Design the top of the welded saddle that joins a jib's boom to its spindle, for 40 jibs a year.

Datum: the spindle's axis at the plate's underside, x along the boom. Below, a hub of 120 × 130 and two upright cheeks are welded on. The cheeks are 20 thick, with inner faces at y = ±65, and run to x = ±242. The hub's 80 mm bore is finished from above after welding.

Above lies a clamp plate of 500 × 250. It is pulled down by six M20 screws at x = -195, 0 and 195, y = ±105, and levelled by jack screws that press on your plate at x = -226, 31 and 226, y = ±105. The boom brings an overturning moment of 5.8 kN m about y. An earth strap needs an M6 thread at x = -232, y = 0. Painted, indoor use.

The moment pulls on one end pair of M20 screws with 5.8 / 0.39 = 14.9 kN, or 7.4 kN a screw. Each screw sits 20 mm outside its cheek. Over a strip 60 mm wide, a 20 mm plate then bends at 7.4 kN × 20 / 4,000 mm³ = 37 MPa. The same 20 mm gives the M20 threads one diameter of length.

The outline is 500 × 250, so the jack screws land well inside the edge. A 90 mm hole lets the boring bar through to the hub's 80 mm seat. Between the cheeks the plate carries little, so two windows of 130 × 90 take out about 3.6 kg.

It is laser-cut from S355, which welds to the hub and cheeks. The six M20 threads and the M6 earth thread are tapped in a jig after welding, so that weld shrinkage doesn't shift them.

The part in CadQuery (millimetres):

```python
"""Saddle plate."""

import cadquery as cq

SADDLE_EARTH = (-232, 0)
PLATE_T, PLATE_R = 20, 8
BED_L, BED_W = 500, 250             # lower clamp plate and saddle plate
BED_ROW = 105
HOLD_DOWNS = [(x, y) for y in (-BED_ROW, BED_ROW) for x in (-195, 0, 195)]
SADDLE_WINDOW, SADDLE_WINDOW_X = (130, 90, 20), 145
SADDLE_HOLE_D = 90


def saddle_plate_blank():
    length, width, radius = SADDLE_WINDOW
    windows = (
        cq.Workplane("XY")
        .pushPoints([(-SADDLE_WINDOW_X, 0), (SADDLE_WINDOW_X, 0)])
        .rect(length, width)
        .extrude(PLATE_T)
        .edges("|Z")
        .fillet(radius)
    )
    return (
        cq.Workplane("XY")
        .box(BED_L, BED_W, PLATE_T, centered=(True, True, False))
        .edges("|Z")
        .fillet(PLATE_R)
        .cut(windows)
    )


result = (
    saddle_plate_blank()
    .faces(">Z")
    .workplane(origin=(0, 0, 0))
    .hole(SADDLE_HOLE_D)
    .faces(">Z")
    .workplane(origin=(0, 0, 0))
    .pushPoints(HOLD_DOWNS)
    .hole(20)
    .faces(">Z")
    .workplane(origin=(0, 0, 0))
    .pushPoints([SADDLE_EARTH])
    .hole(6)
)
```
